Closing speed of a hydraulic door is set by this adjuster, which throttles oil on its way back past a piston. It works in a stepped aluminium bore, measured from the housing's end face: 11 mm wide to a floor at 7.5 mm, M10 × 0.75 to 16 mm, 9.2 mm clear, then an 8.4 mm seat from 31 to 39 mm. Oil arrives at 27.5 mm and leaves through the seat. An 8.5 × 1.5 O-ring is to seal the wide mouth. A fitter turns it from outside with a common screwdriver; two turns in from the factory setting must shut it without wedging, and two turns out must leave it threaded and sealed. Pressure is 1.4 MPa in use and 6 MPa in abuse, from -15 to 40 °C. 150,000 are needed a year.

A needle on a cone would wedge when shut, so here a plain pin slides in the seat and a groove meters the oil. Brass C360 turns cleanly from bar and suits fine threads.

The valve is 34.5 mm long. As set, its head is 1 mm below the housing's face and the 8.37 h7 pin reaches 4.5 mm into the seat. The vee groove is 5.8 mm long with a slope of 1 in 4, so it is 0.33 mm deep at the seat's edge. Such a short throttle is less sensitive to the oil's temperature than a long narrow gap.

The 5 mm head stands 1.5 mm off the bore's floor, which is two turns. There the groove is 0.2 mm past the edge and the head stops the valve. Two turns out, 4.5 mm of full thread still engages and the ring is still in its bore. The O-ring's friction keeps the setting. Nothing stops the valve from coming right out. Well past two turns the ring leaves its bore, and oil at up to 1.4 MPa can spray at the fitter. The fitting instructions therefore warn of this and forbid more than two turns out from the factory setting. There the head stands 0.5 mm proud of the housing's face, and the instructions give this as the sign to stop, since a later fitter can't count turns from the factory setting.

The model, in OpenSCAD:

```openscad
// Speed valve, standing on its head: z runs from the head's outer face into the housing.
//
// SWEEP's depths are from the housing's end face, which lies VALVE_SUNK further out as set.

$fn = 96;

GLAND = 1.2;
GROOVE_W = 2;
VALVE_SUNK = 1;
VALVE_BORE = 11;
VALVE_THREAD = 10;
SWEEP_SEAT = 31;
VALVE_HEAD_D = 10.8;
VALVE_HEAD = 5;
VALVE_SEAL = 3.2;
VALVE_NECK_D = 8.8;
VALVE_THREAD_TO = 13;
VALVE_PIN_D = 8.37;
VALVE_PIN_IN = 4.5;
VEE_L = 5.8;
VEE_SLOPE = 0.25;
SLOT_W = 1.2;
SLOT_DEPTH = 1.6;
CHAMFER = 0.5;
eps = 0.01;

length = SWEEP_SEAT + VALVE_PIN_IN - VALVE_SUNK;

head_r = VALVE_HEAD_D / 2;
groove_r = VALVE_BORE / 2 - GLAND;
neck_r = VALVE_NECK_D / 2;
thread_r = VALVE_THREAD / 2;
pin_r = VALVE_PIN_D / 2;

module valve() {
    rotate_extrude()
        polygon([
            [0, 0],
            [head_r - CHAMFER, 0],
            [head_r, CHAMFER],
            [head_r, VALVE_SEAL - GROOVE_W / 2],
            [groove_r, VALVE_SEAL - GROOVE_W / 2],
            [groove_r, VALVE_SEAL + GROOVE_W / 2],
            [head_r, VALVE_SEAL + GROOVE_W / 2],
            [head_r, VALVE_HEAD],
            [neck_r, VALVE_HEAD],
            [neck_r, VALVE_HEAD + GROOVE_W],
            [thread_r, VALVE_HEAD + GROOVE_W],
            [thread_r, VALVE_THREAD_TO - CHAMFER],
            [thread_r - CHAMFER, VALVE_THREAD_TO],
            [pin_r, VALVE_THREAD_TO],
            [pin_r, length - CHAMFER],
            [pin_r - CHAMFER, length],
            [0, length],
        ]);
}

// The vee runs out of the pin's side at VEE_L below its end
module vee() {
    translate([pin_r, 0, length])
        multmatrix([
            [1, 0, -VEE_SLOPE, 0],
            [0, 1, 0, 0],
            [0, 0, 1, 0],
            [0, 0, 0, 1],
        ])
            translate([0, 0, -(VEE_L + 1)])
                linear_extrude(height = VEE_L + 1 + eps)
                    circle(r = VEE_L * VEE_SLOPE, $fn = 4);
}

module slot() {
    translate([-SLOT_W / 2, -VALVE_BORE / 2, -eps])
        cube([SLOT_W, VALVE_BORE, SLOT_DEPTH + eps]);
}

difference() {
    valve();
    vee();
    slot();
}
```
